This part seals a small speaker box against the back of a perforated panel, so that sound leaves through the holes and not into the robot's body.

The box's rim is 2 mm wide. Its outer corners, from the panel's centre line, are at (±24, −17), (±52, −2) and (±52, 28) mm, rounded to 4 mm. The panel's holes reach out to x = ±48.3 and up to y = 25.4, and must stay open. A thin cloth covers the panel's back. With the box screwed down, 2 mm remain between cloth and rim. Four small screws in plastic pull the box on, so the seal must be soft.

Grease vapour and damp reach it through the cloth. Quantity: 60 a year.

The screws sit in plastic, so the seal has to close with little force. Soft self-adhesive foam does that, and its glue holds it to the cloth while the box is fitted. It must be closed-cell: open cells would soak up the grease and damp, and let air through when only lightly squeezed.

I take 3 mm foam. In the 2 mm gap it is squeezed by a third, which takes up an uneven rim.

The ring follows the rim but is 3 mm wide, 0.5 mm more than the wall on each side, so it still covers the rim if it is stuck on slightly out of place. There isn't room for more. The inner edge lies at x = ±49.5 and y = 25.5, while the outermost holes end at 48.3 and 25.4.

For 60 a year a laser cuts the outline from sheet, without a die.

The model, in FreeCAD:

```python
"""Speaker gasket."""

import FreeCAD as App
import Part
from FreeCAD import Vector

BOX_HALF = 52
BOX_NOSE = 24
BOX_FRONT = -17
BOX_KNEE = -2
BOX_REAR = 28
BOX_WALL = 2
GASKET_T = 3
GASKET_OVER = 0.5


def box_outline(z, inset=0.0):
    half = [(BOX_NOSE, BOX_FRONT), (BOX_HALF, BOX_KNEE), (BOX_HALF, BOX_REAR)]
    corners = [Vector(x, y, z) for x, y in half]
    corners += [Vector(-x, y, z) for x, y in reversed(half)]

    # The inset keeps the centres of the corner arcs and changes their radius
    fillet = 4
    radius = fillet - inset
    arcs = []
    for i, corner in enumerate(corners):
        before = corner - corners[i - 1]
        after = corners[(i + 1) % len(corners)] - corner
        n1 = Vector(before.y, -before.x, 0).normalize()
        n2 = Vector(after.y, -after.x, 0).normalize()
        centre = corner - (n1 + n2) * (fillet / (1 + n1.dot(n2)))
        middle = (n1 + n2).normalize()
        arcs.append((centre + n1 * radius, centre + middle * radius, centre + n2 * radius))

    edges = []
    for i, (start, middle, end) in enumerate(arcs):
        edges.append(Part.Arc(start, middle, end).toShape())
        edges.append(Part.LineSegment(end, arcs[(i + 1) % len(arcs)][0]).toShape())
    return Part.Face(Part.Wire(edges))


gasket = box_outline(0, -GASKET_OVER).extrude(Vector(0, 0, GASKET_T))
gasket = gasket.cut(box_outline(0, BOX_WALL + GASKET_OVER).extrude(Vector(0, 0, GASKET_T)))

result = gasket
Part.show(result)
```
